Design the piece that passes a servo's torque to a robot's limb: up to 0.9 N m, in both directions and without backlash. Each robot has 15, which makes 9,000 a year.

Heights are from the case's top face, on the output axis. A boss of 9 mm diameter rises to 1.5 mm. From there to 4.5 mm stands the output spline, 6 mm across with 25 teeth 0.25 mm deep, with a 1.6 mm hole down its middle for a 2 mm thread-forming screw.

The limb is a sheet 1.52 mm thick, whose underside must lie at 4.6 mm. It slides on sideways by a slot 10 mm wide or drops on by a hole of that size, and has 2.2 mm holes on a 15 mm circle: four at right angles in some limbs, three of those four in others. In places a frame plate surrounds the piece with a 20 mm opening. Pupils fit and remove it by hand.

At 9,000 a year, with a fine internal spline, this is a moulding. Glass-filled nylon is stiff and holds a thread. The spline is 0.02 mm tight a side, so it pushes on without backlash; a cone leads it in. At 0.9 N m the teeth see about 0.9 / 0.0029 = 310 N, shared by 25.

The disc is 19 mm across, which leaves 0.5 mm in the frame's opening. It is 4.3 mm thick, so that a limb's screw can bite two diameters. There isn't that much height above the boss, so the disc reaches down round it, 0.3 mm clear of the boss's side and of the case. Four holes serve both kinds of limb; with three screws, the load turns about their own centre, 2.5 mm off the axis. The two that face each other lie 7.9 mm from it and the third 5 mm, and the squares of these distances add up to 0.00015 m², so those two carry the most: 0.9 x 0.0079 / 0.00015 = 47 N each.

A 9.6 mm hub centres the limb's slot or hole and stands 1 mm proud of the sheet. The centre screw's head is sunk in it, on a floor 1.4 mm thick.

CAD program (build123d, mm):

```python
"""Horn. Thick enough for two diameters of screw; it reaches down round the case's boss.
z runs up the output axis; the case's top face is at z = TOP = 16.25, not at 0."""

import math
from build123d import *

T = 1.52
CLEAR = 2.2
PILOT = 1.6
CASE_H = 34
HORN_GAP, IDLER_GAP = 4.6, 3.1
HALF = (HORN_GAP + CASE_H + IDLER_GAP) / 2  # underside of the limb's sheet
OUTER = HALF + T
TOP = HALF - HORN_GAP
BOSS_D, BOSS_H = 9, 1.5
SPLINE_D, SPLINE_TEETH, SPLINE_DEPTH, SPLINE_END = 6, 25, 0.25, TOP + 4.5  # the 25T servo spline
SPLINE_GRIP = 0.02  # a side: the horn is a push fit, without backlash
HORN_D, HORN_T, HORN_CIRCLE, HUB_D, HUB_PROUD, HUB_FLOOR = 19, 4.3, 7.5, 9.6, 1, 1.4
HUB_SEAT = SPLINE_END + HUB_FLOOR
CROSS = [(HORN_CIRCLE, 0), (0, HORN_CIRCLE), (0, -HORN_CIRCLE), (-HORN_CIRCLE, 0)]


def outline(*corners):
    """Gives a polygon as a face, its normal up; a corner (x, y, r) is rounded."""
    points = [Vector(*c[:2]) for c in corners]
    face = Face(Wire.make_polygon(points))
    for point, corner in zip(points, corners):
        if len(corner) > 2:
            face = face.fillet_2d(corner[2], [face.vertices().sort_by_distance(point)[0]])
    return face if face.normal_at().Z > 0 else -face


def post(at, z0, z1, d0, draft=0.0, mode=Mode.ADD):
    """Round posts or wells at the spots, d0 across at z0 and narrowing toward z1."""
    d1 = d0 - 2 * abs(z1 - z0) * math.tan(math.radians(draft))
    plane = lambda x, y: Plane((x, y, z0), z_dir=(0, 0, z1 - z0))
    solids = [Solid.make_cone(d0 / 2, d1 / 2, abs(z1 - z0), plane(*p)) if draft else Solid.make_cylinder(d0 / 2, abs(z1 - z0), plane(*p)) for p in at]
    add(solids, mode=mode)


ORIGIN = [(0, 0)]


def spline(grip=0.0):
    tip, root = SPLINE_D / 2 - grip, SPLINE_D / 2 - SPLINE_DEPTH - grip
    turns = [math.pi * k / SPLINE_TEETH for k in range(2 * SPLINE_TEETH)]
    return outline(*((r * math.cos(a), r * math.sin(a)) for a, r in zip(turns, (tip, root) * SPLINE_TEETH)))


end, under, mouth = OUTER + HUB_PROUD, HALF - HORN_T, TOP + BOSS_H + 0.2
with BuildPart() as part:
    with BuildSketch(Plane.XZ):
        add(outline((CLEAR / 2, mouth), (BOSS_D / 2 + 0.3, mouth), (BOSS_D / 2 + 0.4, under), (HORN_D / 2 - 0.08, under), (HORN_D / 2, HALF), (HUB_D / 2, HALF),
                    (HUB_D / 2 - 0.05, end - 0.4), (HUB_D / 2 - 0.45, end), (2.5, end), (2.45, HUB_SEAT), (CLEAR / 2, HUB_SEAT)))
    revolve(axis=Axis.Z)
    with BuildSketch(Plane.XY.offset(SPLINE_END)):
        add(spline(SPLINE_GRIP))
    extrude(amount=mouth - SPLINE_END, mode=Mode.SUBTRACT)
    post(ORIGIN, mouth, mouth + 0.7, SPLINE_D + 0.7, 45, Mode.SUBTRACT)  # lead-in
    post(CROSS, under, HALF, PILOT + 0.05, 0.5, Mode.SUBTRACT)

result = part.part
```
